Needed: 500 rods a year for the air cylinder in a gripper. The rod links an aluminium piston to a bronze cross bar. Measure z from the shoulder that seats on the piston.

- Piston: seat bore 15.88 mm, 1.5 mm deep, then 15.2 mm of 3/8-24 thread below.
- Cross bar: seat face at z 56.16, pilot bore 11.0 mm and 3 mm deep, then 16 mm of 3/8-24 thread.
- Between them the rod runs in a 15.92 mm bronze bush and a lip seal for a 5/8 in rod. The stroke is 39.3 mm.
- At assembly the rod, already on its piston, goes up through bush and seal and is screwed into the bar. Only its lower end can then be reached.
- Pull 1,965 N, push 2,130 N at 8.3 bar.
- Damp air inside, oil mist and metal dust outside.

Damp air on one side and dust on the other call for a rod that doesn't rust under its seal. Stainless 303 does that and turns easily. The 15.85 mm seal track is ground, together with the pilot, so that bar and bush share one axis.

Each end has a shoulder and a 3/8-24 stud. The weakest plain section is the 7.9 mm relief behind the threads: 1,965 N / 49 mm² = 40 MPa, so the thread size is ample.

The upper end has to pass the seal's lips. It tapers over 2 mm at 20° to 14.4 mm, and the pilot and thread beyond are smaller still.

Since only the lower end can be reached, it carries a 3/16 in hexagon socket, 5 mm deep. A pre-drilled hole runs 2 mm further, where the broach's chips can go. The socket ends well short of the relief, which stays solid.

The model, in CadQuery:

```python
"""Piston rod."""

import math
import cadquery as cq

INCH = 25.4
EDGE = 0.3  # broken edges
SEAL_LEAD_ANGLE = 20
DRILL_POINT = 140
UNF_3_8_D = 9.525
PIVOT_X, PIVOT_Z = 1.625 * INCH, 3.875 * INCH
BORE = 2.25 * INCH
HEEL_PIN_OUT, HEEL_PIN_DOWN = 0.1 * INCH, 0.825 * INCH
LINK_L = 0.95 * INCH
LINK_PIN_D = 0.312 * INCH
BAR_EYE = 7
BAR_RECESS_DEPTH = 3.5
ROD_D, ROD_LEAD = 15.85, 2
PILOT_D = 11
PILOT_L = 2.5
PILOT_PLAY = 0.03
RELIEF_D, RELIEF_W, STUD_CHAMFER = 7.9, 2.65, 0.8
TOP_STUD, LOW_STUD = 18.5, 15.2
ROD_SOCKET_AF, ROD_SOCKET_DEPTH, ROD_SOCKET_DRILL, ROD_SOCKET_DRILL_DEPTH = 4.84, 5, 4.8, 7
PISTON_H = 0.5 * INCH
ROD_SEAT_DEPTH = 1.5
PISTON_GAP = 0.7  # over the end cap, when the cross bar has landed
CAP_TOP = 9.1
CLOSED = -4.7
RATED = -4
POSE = -2.5
GIVE = 0.24  # play and spring of pins, eyes and bearings along a link, which the toggle takes up at the full grip
WORKING_BAR = 5.5
FINGER_L = 2 * INCH
GRIP_RATED = 3200
EYE_FRICTION, SEAL_DRAG = 0.08, 40  # of the links' greased eyes under load, and of both sliding seals in N
PULL_AREA = math.pi / 4 * (BORE ** 2 - ROD_D ** 2)


def heel_pin(angle):
    """x and z of the right jaw's heel pin."""
    c, s = math.cos(math.radians(angle)), math.sin(math.radians(angle))
    return PIVOT_X + HEEL_PIN_OUT * c - HEEL_PIN_DOWN * s, PIVOT_Z - HEEL_PIN_OUT * s - HEEL_PIN_DOWN * c


def rated_slope():
    """The links' slope, in radians, at which the working pressure gives the rated grip after friction."""
    x, z = heel_pin(RATED)
    leverage = GRIP_RATED * FINGER_L / (PULL_AREA * WORKING_BAR / 10 - SEAL_DRAG)
    thrust_line = math.atan((PIVOT_Z - z - EYE_FRICTION * LINK_PIN_D / 2) / (leverage + x - PIVOT_X))
    return thrust_line - math.asin(EYE_FRICTION * LINK_PIN_D / LINK_L)


BAR_PIN_X = round(heel_pin(RATED)[0] + GIVE - LINK_L * math.cos(rated_slope()), 2)


def link_slope(angle):
    """Degrees by which the links fall from the cross bar to the heels."""
    return math.degrees(math.acos((heel_pin(angle)[0] - BAR_PIN_X) / LINK_L))


def bar_height(angle):
    return heel_pin(angle)[1] + LINK_L * math.sin(math.radians(link_slope(angle)))


BAR_Z = bar_height(POSE)
WALL_TOP = round(bar_height(CLOSED) - BAR_EYE, 2)  # the closed stop
PISTON_Z = CAP_TOP + PISTON_GAP + BAR_Z - BAR_EYE - WALL_TOP
ROD_Z = PISTON_Z + PISTON_H - ROD_SEAT_DEPTH
ROD_L = round(BAR_Z - BAR_EYE + BAR_RECESS_DEPTH - ROD_Z, 2)
SEAL_TAPER = math.tan(math.radians(SEAL_LEAD_ANGLE))


def point_length(d, point=DRILL_POINT):
    return d / 2 / math.tan(math.radians(point / 2))


r, stud, relief, pilot = ROD_D / 2, UNF_3_8_D / 2, RELIEF_D / 2, (PILOT_D - PILOT_PLAY) / 2
nose, top = r - ROD_LEAD * SEAL_TAPER, ROD_L + TOP_STUD
rod = (
    cq.Workplane("XZ")
    .polyline([
        (0, -LOW_STUD), (stud - STUD_CHAMFER, -LOW_STUD), (stud, STUD_CHAMFER - LOW_STUD), (stud, -RELIEF_W),
        (relief, -RELIEF_W), (relief, 0), (r - EDGE, 0), (r, EDGE), (r, ROD_L - ROD_LEAD), (nose, ROD_L),
        (pilot, ROD_L), (pilot, ROD_L + PILOT_L - EDGE), (pilot - EDGE, ROD_L + PILOT_L), (relief, ROD_L + PILOT_L),
        (relief, ROD_L + PILOT_L + RELIEF_W), (stud, ROD_L + PILOT_L + RELIEF_W), (stud, top - STUD_CHAMFER),
        (stud - STUD_CHAMFER, top), (0, top),
    ])
    .close()
    .revolve(360, (0, 0), (0, 1))
)

# 3/16 in hexagon socket, by which it is screwed into the cross bar
socket_drill = (
    cq.Workplane("XZ", origin=(0, 0, -LOW_STUD))
    .polyline([
        (0, 0), (ROD_SOCKET_DRILL / 2, 0), (ROD_SOCKET_DRILL / 2, ROD_SOCKET_DRILL_DEPTH),
        (0, ROD_SOCKET_DRILL_DEPTH + point_length(ROD_SOCKET_DRILL)),
    ])
    .close()
    .revolve(360, (0, 0), (0, 1))
)
socket = (
    cq.Workplane("XY", origin=(0, 0, -LOW_STUD))
    .polygon(6, ROD_SOCKET_AF / math.cos(math.radians(30)))
    .extrude(ROD_SOCKET_DEPTH)
)

result = rod.cut(socket_drill).cut(socket)
```
